Design the washable wiping cloth for a floor robot that mops with two discs turning in opposite directions.

- Holder: a flat ring, 125.6 mm in outside diameter, 5 mm above the floor and faced with hook sheet. A central boss, 35 mm in diameter, stands down from it to 1.5 mm above the floor.
- The two mop axes are 134.4 mm apart at their closest, and the cloths must not rub on each other.
- The cloth, not the holder, has to touch skirting boards.
- Water drips through 5 mm holes in the holder, at radii of 38 and 58 mm, and must spread to the floor.
- Pressed down with 4 N at 180 rpm.
- The owner peels it off by hand.
- 400,000 a year for new robots, spares aside.

The space between floor and holder sets the thickness at 5 mm. Felt fills it, soaks up the drips from above and passes them down, and its back clings to the hook sheet. No fastener is needed, and the cloth peels off.

The diameter is 133.6 mm. With the axes 134.4 apart, that leaves 0.8 mm between the two cloths, so the unwiped strip between them is as narrow as it can be without rubbing. It also puts 4 mm of soft edge beyond the holder all round, and that edge meets the skirting board first.

A hole of 35.4 mm fits round the boss with 0.2 mm of play. The boss centres the cloth when the owner presses it on, so it does not run out of true.

Both outlines are plain circles in flat material, so one stroke of a steel-rule die cuts the piece.

CAD program (CadQuery, mm):

```python
"""Mop pad."""

import cadquery as cq

PAD_D = 133.6
PAD_THICK = 5
PAD_BOSS_D = 35

result = (
    cq.Workplane("XY")
    .circle(PAD_D / 2)
    .circle((PAD_BOSS_D + 0.4) / 2)
    .extrude(PAD_THICK)
)
```
